When a gantry truck hits its end buffer it can tip off the rail, and this piece holds it down. Zero is the rail's top, on its middle line. The head is 64 mm wide; its underside rises from -42 mm at the 14 mm web to -35 mm at the flank. Only the inner side is free, because a rack fills the outer one. The truck ends in a flat cross bar from 3 to 63 mm height, 210 mm wide. A bellows frame lies on the same face; on both sides its tabs reach in to 80 mm from the middle line, from 4 to 28 mm height. The buffer's 21 mm button strikes on the middle line at 43 mm with 11 kN. Allow 2 mm of sideways wander, under 2 mm of lift, and 2 kN upward per piece. It also carries a rail scraper, and goes on after the truck is on its rail. 48 a year, in damp grit.

One flat profile can do all three jobs, so I cut it by laser from 12 mm S355 and zinc it. The upper part lies flat on the cross bar, which backs it where the buffer strikes; the plate only passes on the 11 kN.

A 34 mm wide leg drops beside the head with 4 mm of side gap, twice the wander. Its lip follows the slope of the head's underside 1.2 mm below it and overlaps the head by 14 mm. A gap of 1.5 mm would not keep the lift under 2 mm: the underside slopes 7 in 25, so 2 mm of wander would make the gap 0.94 to 2.06 mm, and the 11 mm screw holes would let the hook sag 0.5 mm more, to 2.56 mm. With that sag even 1.2 mm would grow to 2.26 mm. So the lip is set with 1.15 mm of feeler gauge, which lies square to the slope, the truck centred on its rail, before the screws are tightened. That leaves 0.64 to 1.76 mm. The holes allow 0.5 mm of setting either way.

Friction keeps the hook where it is set. The screws are class 8.8; at 45 N m each clamps with about 22 kN, which holds 2.2 kN at a friction of 0.1. The nearer one carries 2 x 117 / 184 = 1.3 kN.

The 2 kN acts 28 mm from the leg's middle. Bending is 2,000 x 28 / 2,312 = 24 N/mm², plus 5 N/mm² of tension, far below yield.

Two M10 screws, 184 mm apart, hold it from outside, so it can be slipped under the head once the truck stands on the rail. Two M6 threads take the scraper.

The model, in build123d:

```python
"""Rail hook. Reaches under the inner side of the rail's head, carries the scraper and meets the buffer.

Z counts from the floor, so the rail's top is at 162; the inner side is -X.
"""

from build123d import *

RAIL_HEAD = 64
RAIL_WEB = 14
PAD_TOP = 30
SCRAPER_SCREWS = [(-28, 175), (28, 175)]
TRUCK_IN = 105
SILL_Z = (165, 225)
HOOK_T, HOOK_SCREWS, HOOK_SIDE_GAP, HOOK_LIFT = 12, [(-92, 208), (92, 208)], 4, 1.2  # hooks under the rail head hold the trucks down; their lift is set with a feeler gauge
CLEAR = {3: 3.4, 4: 4.5, 5: 5.5, 6: 6.6, 8: 9, 10: 11, 12: 13.5, 16: 17.5}
CUT = Mode.SUBTRACT


def ends(span):
    return (min(span), max(span)) if isinstance(span, tuple) else (-span / 2, span / 2)


def outline(corners):
    """A sketch through corners; a third number rounds that corner."""
    area = sum(a[0] * b[1] - b[0] * a[1] for a, b in zip(corners, corners[1:] + corners[:1]))
    with BuildSketch() as sketch:
        Polygon(*[c[:2] for c in corners[:: 1 if area > 0 else -1]], align=None)
        for u, v, radius in (c for c in corners if len(c) == 3):
            fillet(sketch.vertices().sort_by_distance((u, v, 0))[0], radius)
    return sketch.sketch


def pad(axis, span, sketch, mode=Mode.ADD):
    low, high = ends(span)
    plane = {"X": Plane.YZ.offset(low), "Y": Plane.XZ.offset(-high), "Z": Plane.XY.offset(low)}[axis]
    extrude(plane * sketch, amount=high - low, dir=plane.z_dir, mode=mode)


def profile(axis, span, corners, mode=Mode.ADD):
    pad(axis, span, outline(corners), mode)


def boss(axis, span, d, at=((0, 0),), mode=Mode.ADD):
    with BuildSketch() as sketch:
        with Locations(*at):
            Circle(d / 2)
    pad(axis, span, sketch.sketch, mode)


def holes(axis, span, d, at=((0, 0),)):
    boss(axis, span, d, at, CUT)


HEAD_UNDER = (90, 97)  # the underside of the rail's head above the rail's foot, at the web and at the flank

t, (low, top), neck = (0, HOOK_T), SILL_Z, 193
flank, tip = RAIL_HEAD / 2 + HOOK_SIDE_GAP, 18
lip = lambda x: PAD_TOP + HEAD_UNDER[0] - HOOK_LIFT + (HEAD_UNDER[1] - HEAD_UNDER[0]) * (2 * x - RAIL_WEB) / (RAIL_HEAD - RAIL_WEB)
with BuildPart() as p:
    profile("Y", t, [(TRUCK_IN, top), (-TRUCK_IN, top), (-TRUCK_IN, neck), (-70, neck, 6), (-70, 96, 12), (-tip, 96, 4), (-tip, lip(tip)), (-flank, lip(flank), 2), (-flank, low, 2),
                     (70, low), (70, neck, 6), (TRUCK_IN, neck)])
    holes("Y", t, CLEAR[10], HOOK_SCREWS)
    holes("Y", t, 6, SCRAPER_SCREWS)

result = p.part
```
